- Closes the lower end of an electric cylinder and guides its 30 mm rod, which slides at up to 250 mm/s.
- Datum: the barrel's end face on the axis; up is into the barrel.
- Barrel bore: 50 mm.
- Below: a 12 mm flange bored 45, with a recess 54 across and 3 deep at the barrel. Then comes a 5 mm shelf with a 46 mm hole, and free space.
- To be held: a dry bush 30 x 34 x 30 and a rod seal 30 x 40 x 7, which keeps grease in.
- The piston's face comes down to 33 mm above the datum. A rubber ring, 47 x 36 and 20 high, must stand between.
- Side load at the bush: 3.6 kN. A fault can press the ring with about 14 kN.
- 1,200 a year.

Everything here is round and must share one axis, so the guide is turned from 6061-T6. The spigot and the bush's seat are cut in one chucking, which ties the rod's line to the barrel's.

The spigot is 49.9 mm across and 13 mm high: 33 less the 20 mm ring. A 3 mm collar is trapped between barrel and flange. In a fault it passes 14 kN to the flange over about 670 mm², or 21 MPa.

The bush sits from 20 mm below the barrel's end to 10 mm above, partly inside the spigot, which saves length. Its pressure is 3.6 kN / (30 x 30) = 4.0 MPa.

The seal has an 8 mm groove below the bush, with 3 mm of metal on either side. The nose, 44.95 mm across, leaves a 2.5 mm wall round that groove and ends 34 mm down, below the shelf. Anodising is masked from the bores.

The model, in OpenSCAD:

```openscad
// Rod guide.

$fn = 96;

FRAME_Z = 140;
STROKE = 150;
OVERTRAVEL = 5;  // from each end of the working stroke to its bumper
TRAVEL = STROKE + 2 * OVERTRAVEL;
BORE = 50;
FLANGE_T = 12;
BARREL_L = 300;
BARREL_Z = FRAME_Z + FLANGE_T;
BEARING_CAP_Z = BARREL_Z + BARREL_L;
GLAND_T = 4;
NUT_FLANGE_T = 10;
BUFFER_T = 8;
TOP_BUMPER = [47, 36, 20];  // outside, bore, thickness; 90 Shore A; backed by the barrel, it bulges inward and stops a run-in at full speed and thrust in about 8 mm
LOW_BUMPER = TOP_BUMPER;
PISTON_L = 65;
BUFFER_TOP = BEARING_CAP_Z - GLAND_T - TOP_BUMPER[2];  // parked, the buffer plate rests on the top bumper
PISTON_TOP = BUFFER_TOP - BUFFER_T - NUT_FLANGE_T;
PISTON_Z = PISTON_TOP - PISTON_L;
ROD_BORE = 18;
BUSH_OD = 34;
BUSH_L = 30;
BUSH_Z = -20;
SEAL_OD = 40;
SEAL_GROOVE = 8;
SEAL_Z = -31;
GUIDE_NOSE_D = 45;
GUIDE_NOSE_L = 34;
GUIDE_COLLAR_D = 54;
GUIDE_COLLAR_T = 3;
GUIDE_TOP = PISTON_Z - TRAVEL - LOW_BUMPER[2] - BARREL_Z;

// Outlines as [diameter, z]
GUIDE_OUT = [
    [GUIDE_NOSE_D - 2.05, -GUIDE_NOSE_L],
    [GUIDE_NOSE_D - 0.05, 1 - GUIDE_NOSE_L],
    [GUIDE_NOSE_D - 0.05, -GUIDE_COLLAR_T],
    [GUIDE_COLLAR_D - 0.4, -GUIDE_COLLAR_T],
    [GUIDE_COLLAR_D - 0.4, 0],
    [BORE - 0.1, 0],
    [BORE - 0.1, GUIDE_TOP - 1],
    [BORE - 1.3, GUIDE_TOP]
];
GUIDE_IN = [
    [30.5, -GUIDE_NOSE_L],
    [30.5, BUSH_Z],
    [BUSH_OD, BUSH_Z],
    [BUSH_OD, BUSH_Z + BUSH_L + 1],
    [BUSH_OD + 1, BUSH_Z + BUSH_L + 2.5],
    [BUSH_OD + 1, GUIDE_TOP]
];

// The face that is revolved about z, from a turned piece's outlines.
module half_section(outside, inside) {
    polygon([
        for (p = outside) [p[0] / 2, p[1]],
        for (k = [len(inside) - 1 : -1 : 0]) [inside[k][0] / 2, inside[k][1]]
    ]);
}

// The half section of a plain ring or groove.
module band(outside, inside, z0, z1) {
    half_section([[outside, z0], [outside, z1]], [[inside, z0], [inside, z1]]);
}

module guide() {
    rotate_extrude()
        difference() {
            half_section(GUIDE_OUT, GUIDE_IN);
            band(SEAL_OD, ROD_BORE, SEAL_Z, SEAL_Z + SEAL_GROOVE);
        }
}

guide();
```
